Springs turn the cam shaft of a circuit breaker, and a one-way bearing stops it from swinging back. This housing holds that bearing on a steel plate. Distances count from the plate's face.

- Bearing: 52 mm outside, 15 mm wide, between 2 and 17 mm from the face. Its smooth outer ring must not turn.
- Shaft: 25 mm, with an 8 mm wide key that stands up to 14.4 mm from the axis. The key runs 5 mm past the bearing at each end and turns with the shaft.
- Plate: 5 mm thick, with a 54 mm hole on the shaft's axis and three M5 threads at 34 mm radius, 120 degrees apart.
- Load: up to 49 N m against the one-way bearing, and about 3.2 kN across the shaft from the cam.
- Link pins sweep past 19.8 mm from the face.
- 10,000 operations, indoors; 500 a year.

A 5 mm plate is too thin to hold a 15 mm bearing, so the housing carries it in a flange 17 mm thick. That leaves 2.8 mm under the passing link pins. The screw heads are sunk 6 mm, below the flange's face.

A spigot of 53.94 mm fills the plate's hole through its whole thickness. It takes the cam's push at 3,200 / (54 x 5) = 12 MPa, and the three screws are left with the torque, 49 / 0.034 / 3 = 480 N each, and with a tilt. The bearing's middle stands 12 mm from the plate's, so the push tilts the housing with 3,200 x 0.012 = 38 N m. About the flange's edge, 76 mm from the farthest screw, that pulls a screw with 38 / 0.076 = 500 N at most, and an M5 screw of class 8.8 clamps with about 6 kN.

The outer ring has no key, so it is pressed into a seat of 51.98 mm. At a friction of 0.12 the fit must grip it with 6.4 MPa to hold 49 N m, which is to be tested.

The passage is 31 mm wide, because the corners of the turning key sweep a 29.9 mm circle inside it. 

All of this is round but the screw holes, so it is turned from free-cutting bar.

The part in CadQuery (millimetres):

```python
"""Sprag housing. It holds the cam shaft's one-way bearing: the cam overruns after the breaker has closed, and must not swing back."""

import cadquery as cq

CLEAR = {3: 3.4, 4: 4.5, 5: 5.5, 6: 6.6, 8: 9, 10: 11, 12: 13.5, 16: 17.5}  # ISO 273
SPRAG_BEARING = (25, 35, 52, 15)
KEY_SEAT = (3.1, 2)
RUN = 0.06
PRESS = 0.02
PLATE_T = 5
CAM_SHAFT_D = 25
CAM_FLANGE_D = 84
CAM_SPIGOT_D = 54
CAM_SCREW_R = 34
FLANGE_SCREWS = (0, 120, 240)
HEAD_BORE, HEAD_DEPTH, SPRAG_FLANGE_T = 10, 6, 17
EDGE = 0.5


bearing = SPRAG_BEARING
flange_t = SPRAG_FLANGE_T
passage = CAM_SHAFT_D + 2 * KEY_SEAT[1] + 2

*_, outside, width = bearing

flange = (
    cq.Workplane("XY")
    .circle(CAM_FLANGE_D / 2)
    .extrude(flange_t)
    .faces("<Z or >Z")
    .edges()
    .chamfer(EDGE)
)
spigot = (
    cq.Workplane("XY", origin=(0, 0, -PLATE_T))
    .circle((CAM_SPIGOT_D - RUN) / 2)
    .extrude(PLATE_T + 1)
    .faces("<Z")
    .edges()
    .chamfer(EDGE)
)

housing = (
    flange.union(spigot)
    .faces(">Z")
    .workplane(origin=(0, 0, flange_t))
    .tag("face")
    .hole(passage)
    .workplaneFromTagged("face")
    .hole(outside - 6, width + 0.5)
    .workplaneFromTagged("face")
    .hole(outside - PRESS, width)
    .workplaneFromTagged("face")
    .polarArray(CAM_SCREW_R, 0, 360, len(FLANGE_SCREWS))
    .cboreHole(CLEAR[5], HEAD_BORE, HEAD_DEPTH)
)

result = housing
```
